A servo motor drives a belt, and this plate carries the motor and is shifted to tension that belt.

Datum: motor axis, underside of the plate; +x is the way that tightens the belt.

1. Motor on top, 12 mm above the underside: 80 mm square flange, 70 mm pilot 3 mm high, four M6 screws on a 90 mm circle, reaching 11 mm below the flange.
2. The motor pulley's 30 mm hub reaches 6 mm up into the plate.
3. Four M5 clamp screws come from below at (±17, ±34.5), through slots in the housing.
4. The housing has a wall at x = -44 and a lug, 20 mm wide and 8.5 mm high, from x = 33 to 40. An M4 × 20 screw through the lug, 4.3 mm up, pulls the plate outward.
5. Travel: ±2 mm in x.

Peak torque is 7.2 N·m, belt pull 380 N, motor mass 3 kg. 360 a year, used indoors.

The plate must centre the motor, slide, and hold threads from three directions. It is a flat piece with pockets, milled from 6061, 82 × 85 × 12 mm.

A 70 mm recess, 3.5 mm deep, takes the pilot with 0.5 mm to spare, so the motor's flange seats first. The 34 mm hole clears the pulley's hub by 2 mm all round. The hub's pulley is fitted once the motor is on the plate.

The clamp threads are in the plate and the slots in the housing, so the plate needs round holes only. Its rear edge stands at x = -42, which leaves the 2 mm of travel to the wall.

A notch 28 mm wide and 9 mm deep straddles the lug, with 2 mm in front of it. At 25 mm wide, its 3.5 mm corner radii would touch the lug's corners after 1.85 mm, and the outward travel would fall 0.15 mm short. At 28 mm the radii start 10.5 mm from the middle, 0.5 mm outside the lug's corners, so the full 2 mm is free. From the notch's floor an M4 thread runs 14 mm into the centre hole. It lies below the pilot's recess, with 2.2 mm of metal between them.

The model, in CadQuery:

```python
"""Motor plate."""

import cadquery as cq

LEAD_IN = 0.5
BOX_FRONT = 140
BOX_W = 85
BOX_R = 3
BELT_CENTRES = 100
PLATE_T, PLATE_BACK, PLATE_HOLE = 12, 42, 34
PLATE_SCREWS, BELT_TRAVEL = (34, 69), 2  # spacing of the clamp holes, which lie over slots in the housing; travel each way
LUG, NOTCH_W, TENSION_Z = (7, 20, 8.5), 28, 4.3  # the notch's corner radii stay outside the lug's corners
PILOT_D = 70
PILOT_H = 3
MOTOR_PCD = 90

PLATE_FRONT = BOX_FRONT - BELT_CENTRES
NOTCH_FLOOR = PLATE_FRONT - LUG[0] - BELT_TRAVEL

notch = (
    cq.Workplane("XY")
    .center(NOTCH_FLOOR + NOTCH_W / 2, 0)
    .rect(NOTCH_W, NOTCH_W)
    .extrude(PLATE_T)
    .edges("|Z")
    .fillet(BOX_R + 0.5)
)
tension_hole = cq.Workplane("YZ", origin=(0, 0, TENSION_Z)).circle(4 / 2).extrude(NOTCH_FLOOR)

plate = (
    cq.Workplane("XY")
    .center((PLATE_FRONT - PLATE_BACK) / 2, 0)
    .rect(PLATE_FRONT + PLATE_BACK, BOX_W)
    .extrude(PLATE_T)
    .edges("|Z")
    .fillet(BOX_R)
    .faces(">Z")
    .workplane(origin=(0, 0, PLATE_T))
    .cboreHole(PLATE_HOLE, PILOT_D, PILOT_H + 0.5)
    .faces(">Z")
    .edges(cq.selectors.RadiusNthSelector(-1))
    .chamfer(LEAD_IN)
    .faces(">Z")
    .workplane(origin=(0, 0, PLATE_T))
    .polarArray(MOTOR_PCD / 2, 45, 360, 4)
    .hole(6)
    .faces(">Z")
    .workplane(origin=(0, 0, PLATE_T))
    .rarray(*PLATE_SCREWS, 2, 2)
    .hole(5)
    .cut(notch)
    .cut(tension_hole)
)

result = plate
```
